- Job: one of two lower side members of a patrol robot's welded frame, left and right. It carries the battery's floor and the lower edge of the side panels.
- Datum: front end, which meets a flat plate. The rear end is flush with a post at 645 mm.
- Posts 30 mm square stand on top, centred at 420 and 630. A cross tube of the same size meets the inner side at 630. Two cross plates straddle it at 101 to 105 and 215 to 219, in slots 30.4 wide.
- M6 panel screws enter the outer side at mid-height, at 40, 160, 310 and 590.
- M6 floor screws enter from below at mid-width, at 70, 340 and 560.
- A flat steel bar, 40 wide, is welded underneath at 290. On service stands it brings in 470 N upward, acting 115 outboard of the rail's centreline.
- Road spray. 120 a year.

The stand's force acts well outside the rail, so twist matters more than bending: 470 N × 0.115 m = 54 N m. A closed tube suits that. In 30 × 30 × 2 mm S235 the shear is 54,000 / (2 × 28² × 2) = 17 MPa. Bending between plate and post adds about 11 MPa. The 30 mm width also meets the posts flush and fits the slots.

The rail is sawn to 645 mm from stock tube and drilled in a jig, then welded and powder coated with the frame.

Nobody can hold a nut inside a closed tube, so each M6 point is a 9 mm hole for a blind rivet nut. The side holes go through both walls. That makes the left and right rails the same piece, since either face can be the outer one. The floor's holes pierce the bottom wall only.

The part in CadQuery (millimetres):

```python
"""Lower rail. Its front end, the brief's datum, is at y = -440, and +y runs rearward; z is up, from the tube's centreline."""

import cadquery as cq

WHEELBASE = 560
FRONT_Y = -WHEELBASE / 2
SKIN = 2
TUBE = 30
TUBE_WALL = 2
TUBE_R = 3
FRAME_FRONT = -440
REAR_POST_Y = 190
RIVET_NUTS = {4: (6, 9, 0.8, 10.5, 4.5), 6: (9, 13, 1.5, 14, 7.5)}  # hole, head diameter and height, length, plain neck
RIVET_HOLE = RIVET_NUTS[6][0]
LOW_PANEL_SCREWS_Y = (-400, FRONT_Y, -130, 150)
BELLY_SCREWS_Y = (-370, -100, 120)


def bar(length, start, size, radius):
    """Square bar along y, with rounded corners."""
    return (
        cq.Workplane("XZ", origin=(0, start, 0))
        .rect(size, size)
        .extrude(-length)
        .edges("|Y")
        .fillet(radius)
    )


def tube(length, start=0):
    """Box tube along y."""
    bore = bar(length, start, TUBE - 2 * TUBE_WALL, TUBE_R - TUBE_WALL)
    return bar(length, start, TUBE, TUBE_R).cut(bore)


low_panel_holes = (
    cq.Workplane("YZ")
    .pushPoints([(y, 0) for y in LOW_PANEL_SCREWS_Y])
    .circle(RIVET_HOLE / 2)
    .extrude(TUBE, both=True)
)
belly_holes = (
    cq.Workplane("XY", origin=(0, 0, -TUBE / 2))
    .pushPoints([(0, y) for y in BELLY_SCREWS_Y])
    .circle(RIVET_HOLE / 2)
    .extrude(2 * SKIN + 1, both=True)
)

rail = (
    tube(REAR_POST_Y + TUBE / 2 - FRAME_FRONT, FRAME_FRONT)
    .cut(low_panel_holes)
    .cut(belly_holes)
)

result = rail
```
